- Closes the oil filler on top of a pump's crankcase. It must let air in and out, yet hold back oil splashed up by the crank.
- Datum: the flat top of the filler neck, on its axis.
- Neck: 45 mm outside, tapped M33 x 1.5. A counterbore at its mouth, 37 mm wide and 3.5 mm deep, takes an O-ring.
- A round ABS vent lid, 41 mm wide, is welded permanently on top. Its spigot is 36.2 mm in diameter and 4.5 mm long, and its 2 mm vent is on the axis.
- Opened by hand or spanner at oil changes.
- Warm oil below, spray above.
- Needed: 5,000 a year.

Splash flies straight, so the way for air must not be straight. The hollow stem has a floor, and the 3 mm breather hole in it lies 9 mm off the axis, out of line with the vent above. That alone isn't enough: the vent is only about 24 mm higher, so a drop that flies 20 degrees off the upright would pass through both holes. An upright rib therefore stands on the floor between the hole and the axis, 10 mm high, 8 mm wide and 1.5 mm thick at its foot, with its middle 6 mm off the axis. Every straight line from hole to vent meets it less than 8 mm up, and oil still drains round its ends.

ABS welds to the lid. The cap is injection moulded with stock on the stem, which is then turned and threaded, so the mould needs no unscrewing parts.

The stem is 33 mm in diameter and 13 mm long. Its first 3.2 mm stay plain, for a 2.5 mm O-ring that the counterbore squeezes to 2 mm. A 26 mm bore leaves about 2.5 mm of wall under the thread. The hexagon, 51 mm across flats and 9 mm high, gives a grip; it is hollow beneath, with 2.5 mm sides, to keep the walls even. The recess on top is 36 mm wide, 0.2 mm under the spigot, for the weld.

The part in CadQuery (millimetres):

```python
"""Filler cap."""

from math import cos, radians, sin, tan
import cadquery as cq

MOULD_DRAFT = 1
FILLER_THREAD = (33, 1.5, 21)
CAP_AF = 51
CAP_H = 9
CAP_WALL = 2.5
CAP_RECESS = 36
CAP_STEM = 13
CAP_BORE = 26
BREATHER_X, BREATHER_D = 9, 3  # in the splash baffle, out of line with the vent
RIB_X, RIB_T, RIB_W, RIB_H = 6, 1.5, 8, 10  # stops drops that fly aslant from breather to vent


def slope(angle):
    return tan(radians(angle))


def turned(*points):
    """The solid that an outline of (diameter, z) gives about z."""
    return (
        cq.Workplane("XZ")
        .polyline([(d / 2, z) for d, z in points])
        .close()
        .revolve(360, (0, 0, 0), (0, 1, 0))
    )


def hexagon(across_flats, corner):
    """A hexagon with rounded corners, one of them on +x."""
    r = across_flats / 2 / cos(radians(30))
    points = [(r * cos(radians(a)), r * sin(radians(a))) for a in range(0, 360, 60)]
    return cq.Sketch().polygon(points + points[:1]).vertices().fillet(corner)


stem, lean = FILLER_THREAD[0], 2 * slope(MOULD_DRAFT)
hollow = (
    cq.Workplane("XY")
    .placeSketch(hexagon(CAP_AF - 2 * CAP_WALL, 2))
    .extrude(CAP_H - CAP_WALL - 0.5, taper=MOULD_DRAFT)
)
cap = (
    cq.Workplane("XY")
    .placeSketch(hexagon(CAP_AF, 4))
    .extrude(CAP_H, taper=MOULD_DRAFT)
    .intersect(turned((0, 0), (CAP_AF + 12, 0), (CAP_AF + 12, CAP_H - 3), (CAP_AF - 3, CAP_H), (0, CAP_H)))
    .cut(hollow)
)

tube = CAP_RECESS + 2 * CAP_WALL
cap = cap.union(
    turned((0, -CAP_STEM), (stem - 2, -CAP_STEM), (stem, 1 - CAP_STEM), (stem, 0),
           (tube, 0), (tube + lean * CAP_H, CAP_H), (0, CAP_H))
)
cap = cap.cut(
    turned((0, CAP_H), (CAP_RECESS, CAP_H), (CAP_RECESS, CAP_H - 3), (CAP_RECESS - 0.2, CAP_WALL),
           (CAP_BORE + lean * CAP_STEM, CAP_WALL), (CAP_BORE, CAP_WALL - CAP_STEM), (0, CAP_WALL - CAP_STEM))
)

breather = turned((0, 0), (BREATHER_D, 0), (BREATHER_D + 0.2, CAP_WALL), (0, CAP_WALL))
cap = cap.cut(breather.translate((BREATHER_X, 0, -CAP_STEM)))

rib = (
    cq.Workplane("XY", origin=(RIB_X, 0, CAP_WALL - CAP_STEM))
    .rect(RIB_T, RIB_W)
    .extrude(RIB_H, taper=MOULD_DRAFT)
)
result = cap.union(rib)
```
